This part joins the plastic calf cradle of a leg trainer to the steel cross member below it. Take the cross member's knee-side edge and its top face as datum. The cross member is flat for 64 mm toward the foot. The cradle's underside lies 17 mm above it, held by two upright ribs, 2 mm thick, centred 59 mm toward the foot and 70 mm toward the knee. Two threaded standoffs for the cradle's screws need 7.1 mm holes, 41 mm toward the foot and 14 mm toward the knee. Two straps, 28 mm wide and 1.5 mm thick, must pass freely under the cradle between the ribs. The leg puts up to 150 N on the cradle, 9 mm toward the knee from the datum edge. One goes into each of 1,500 machines a year.

The ribs stand 129 mm apart but the support ends partway, so this is a short cantilever. A channel, open side down, is stiff for its weight and gives flat end faces to weld the ribs to. I cut it from 2 mm S235 and bend it twice: 30 mm wide, 15 mm high, 127 mm long.

The height leaves 2 mm under the cradle, enough for the 1.5 mm straps. The knee-side rib takes about 79 N, 70 mm beyond the edge, which makes 5.5 N m. On a section of about 220 mm³ that is 25 MPa.

Since the bending fades toward the free end, the side walls taper from 15 to 10 mm there. The two 7.1 mm holes take press-in standoffs, so the cradle's screws go in from above. The part is welded to the cross member and powder coated with it.

CAD program (FreeCAD, mm):

```python
"""Saddle. Channel on the cross member (BRACKET below), with two holes for the cradle's standoffs; the ribs are separate pieces.

x runs toward the knee, and the cross member's knee-side edge lies at x = -314; its top face is z = 0.
"""

import FreeCAD as App
import Part
from FreeCAD import Vector

FRAME = 2
BRACKET_X = -346
BRACKET_L = 64
SADDLE_X = (-372, -245)
SADDLE_W = 30
SADDLE_H = 15
SADDLE_NOSE = 10
CRADLE_SCREWS = (-355, -300)
CRADLE_POST = 7.1


def rounded_block(x0, x1, width, z0, z1, r):
    """A block centred on y = 0, with its two top edges along x rounded."""
    block = Part.makeBox(x1 - x0, width, z1 - z0, Vector(x0, -width / 2, z0))
    edges = [e for e in block.Edges
             if abs(e.CenterOfMass.z - z1) < 1e-4 and abs(abs(e.CenterOfMass.y) - width / 2) < 1e-4]
    return block.makeFillet(r, edges)


# Bent sheet; the inside radius is one thickness
outside = rounded_block(SADDLE_X[0], SADDLE_X[1], SADDLE_W, 0, SADDLE_H, 2 * FRAME)
inside = rounded_block(SADDLE_X[0] - 1, SADDLE_X[1] + 1, SADDLE_W - 2 * FRAME, -1, SADDLE_H - FRAME, FRAME)
saddle = outside.cut(inside)

nose = Part.Face(Part.makePolygon([
    Vector(BRACKET_X + BRACKET_L / 2, -SADDLE_W, 0),
    Vector(SADDLE_X[1], -SADDLE_W, 0),
    Vector(SADDLE_X[1], -SADDLE_W, SADDLE_H - SADDLE_NOSE),
    Vector(BRACKET_X + BRACKET_L / 2, -SADDLE_W, 0),
])).extrude(Vector(0, 2 * SADDLE_W, 0))
saddle = saddle.cut(nose)

for x in CRADLE_SCREWS:
    saddle = saddle.cut(Part.makeCylinder(CRADLE_POST / 2, FRAME + 2, Vector(x, 0, SADDLE_H - FRAME - 1)))

result = saddle.removeSplitter()
Part.show(result)
```
